Forty of these a year carry the rear motor pairs of a low-cost test drone, each pair lifting with up to 27 N. Take the motor axis as datum, with x toward the body. The upper motor, with a 34 mm bell, stands on the arm and has four M3 threads, 4 mm deep, on a 19 mm circle at 45 degrees. A 5 mm plate carrying the lower motor is drawn against the underside by four M3 bolts through the arm. On that plate, four screw heads 5.7 mm wide and 1.65 mm high stand up on the same 19 mm circle. At the body the root enters a pocket 20.2 mm wide between plates 10 mm apart. The pocket ends at x = 181.1 with 3.1 mm corners, and M3 bolts pass at x = 151 and 174. Motor leads in 5 mm sleeves run along the top and the underside.

The pocket fixes the root at 10 mm thick and 20 mm wide, so I keep that section along the arm and rout it in one piece from 10 mm phenolic laminate.

The weakest section is at the last lightening slot, where 14 mm of width remains. There the stress is 27 x 129.5/(14 x 10²/6) = 15 MPa, against about 100 MPa for the laminate. The four slots, 13 x 6 mm, lie on the centreline under the sleeves.

The outer end widens to 39 mm. The plate's bolts stand at ±12.5 and ±15.75 mm, 20.1 mm from the axis, so their 5.5 mm heads just clear the bell.

On the underside, each motor hole has a pocket 6.5 mm wide and 5 mm deep. It hides the upper motor's screw head and the one facing it, 3.3 mm together. The 5 mm left above lets an M3 x 8 screw reach 3 mm into the motor. All pockets open to one face, so the arm is routed lying on its back.

The model, in CadQuery:

```python
"""Rear arm."""

import cadquery as cq

MOTOR_PCD = 19  # four M3, the standard face of 28 mm motors
M3_HOLE = 3.2
ARM_T = 10
ARM_W = 20
ARM_NECK = 48
ARM_L = {-1: 197, 1: 181}  # motor axis to root
ARM_BOLTS = {-1: (166, 190), 1: (151, 174)}
ARM_SLOTS, ARM_SLOT = (38, 58, 106, 126), (13, 6)  # lightening slots under the sleeves
PAD_R = 22.5
PAD_W = 39
PAD_CORNER = 14.5
PAD_BOLT = (25, 31.5)
PAD_HOLE = 8
HEAD_POCKET = (6.5, 5)  # takes the screw heads of both motors
ROOT_R = 3


def between(x0, x1):
    """Selects what is centred between two places along the arm."""
    return cq.selectors.BoxSelector((x0, -PAD_W, -1), (x1, PAD_W, ARM_T + 1))


end = 1

arm = (
    cq.Workplane("XY")
    .moveTo(-PAD_CORNER, PAD_W / 2)
    .threePointArc((-PAD_R, 0), (-PAD_CORNER, -PAD_W / 2))
    .lineTo(PAD_CORNER + 1, -PAD_W / 2)
    .lineTo(ARM_NECK, -ARM_W / 2)
    .lineTo(ARM_L[end], -ARM_W / 2)
    .lineTo(ARM_L[end], ARM_W / 2)
    .lineTo(ARM_NECK, ARM_W / 2)
    .lineTo(PAD_CORNER + 1, PAD_W / 2)
    .close()
    .extrude(ARM_T)
)
arm = arm.edges("|Z").edges(between(ARM_NECK - 1, ARM_NECK + 1)).fillet(60)
arm = arm.edges("|Z").edges(between(0, PAD_CORNER + 2)).fillet(12)
arm = arm.edges("|Z").edges(between(-PAD_CORNER - 1, 0)).fillet(4)
arm = arm.edges("|Z").edges(">X").fillet(ROOT_R)

top = arm.faces(">Z").workplane(origin=(0, 0, 0))
arm = top.pushPoints([(x, 0) for x in ARM_SLOTS]).slot2D(*ARM_SLOT).cutThruAll()

arm = arm.faces(">Z").workplane(origin=(0, 0, 0)).hole(PAD_HOLE)
arm = arm.faces(">Z").workplane(origin=(0, 0, 0)).rarray(*PAD_BOLT, 2, 2).hole(M3_HOLE)
arm = (
    arm.faces(">Z")
    .workplane(origin=(0, 0, 0))
    .pushPoints([(x, 0) for x in ARM_BOLTS[end]])
    .hole(M3_HOLE)
)
arm = (
    arm.faces("<Z")
    .workplane(origin=(0, 0, 0))
    .polarArray(MOTOR_PCD / 2, 45, 360, 4)
    .cboreHole(M3_HOLE, *HEAD_POCKET)
)

result = arm
```
